A thin ceramic blade carries wafers in front of a robot's hand. Its root lies against a seat in the underside of the hand's case, with a levelling shim of 1 mm between them, and your piece presses both there.

Zero is the middle of the blade's rear edge; y points forward along the blade. The recess is 85 wide, starts at -0.5 and is open in front, where the case ends at 30. The blade's underside lies 3 mm inside the case's underside, and nothing may hang lower, since the arm passes close below. M3 threads in the case lie at x ±35, y 7 and 23; the blade has clearance holes there.

Blade and wafer together pull the front down with 0.8 N m while the lift accelerates. Ceramic chips under point loads. Blades are changed from below, with the case shut. Make 400 yearly.

Ceramic wants even pressure, so the clamp covers the blade's whole root: a flat plate of 84 x 30 mm, with 0.5 mm of play at each side of the recess. Screw heads bearing straight on the blade would load it at four small rings.

It is 3 mm thick and fills the recess flush. The four M3 screws must be countersunk to stay flush too; their heads take 1.9 mm and leave 1.1 under them. The load allows that: 0.8 N m over the 23 mm from the rear edge to the front screws is 35 N, or 17 N a screw.

I laser-cut it from 6061-T6, drill and countersink it in a jig, and anodise it black so that it sheds no particles when wiped. The corners have a radius of 3, to suit a milled recess.

The part in FreeCAD (millimetres):

```python
"""Blade clamp. Presses blade and shim up into their seat, flush with the case's underside.

The origin lies on the axis of the hand's wrist, level with the clamp's underside; z points up to the blade.
The blade's rear edge, the brief's zero, is at y = -146 here, and the blade points to -y.
"""

import FreeCAD as App
import Part
from FreeCAD import Vector

SIDES = (-1, 1)
CLEAR = {2: 2.4, 2.5: 2.9, 3: 3.4, 4: 4.5, 5: 5.5, 6: 6.6, 8: 9, 10: 11}


def both(points):
    """Points and their mirror images across x = 0."""
    return [(side * x, *rest) for side in SIDES for x, *rest in points]


def grid(us, vs):
    return [(u, v) for u in us for v in vs]


HAND_BOSS = 3
HAND_FRONT = -176
HAND_FLOOR = 6
BLADE_ROOT = -146
BLADE_X = 42
CLAMP_T = HAND_FLOOR - HAND_BOSS
BLADE_SCREWS = both(grid([35], [-153, -169]))


def countersink(body, points, size, depth):
    """For ISO 10642 heads."""
    for x, y in points:
        point = Vector(x, y, 0)
        body = body.cut(Part.makeCylinder(CLEAR[size] / 2, depth, point))
        body = body.cut(Part.makeCone(1.12 * size, size / 2, 0.62 * size, point))
    return body


clamp = Part.makeBox(2 * BLADE_X, BLADE_ROOT - HAND_FRONT, CLAMP_T, Vector(-BLADE_X, HAND_FRONT, 0))
corners = [e for e in clamp.Edges if e.BoundBox.ZLength > CLAMP_T / 2]
clamp = clamp.makeFillet(3, corners)
clamp = countersink(clamp, BLADE_SCREWS, 3, CLAMP_T)

result = clamp
Part.show(result)
```
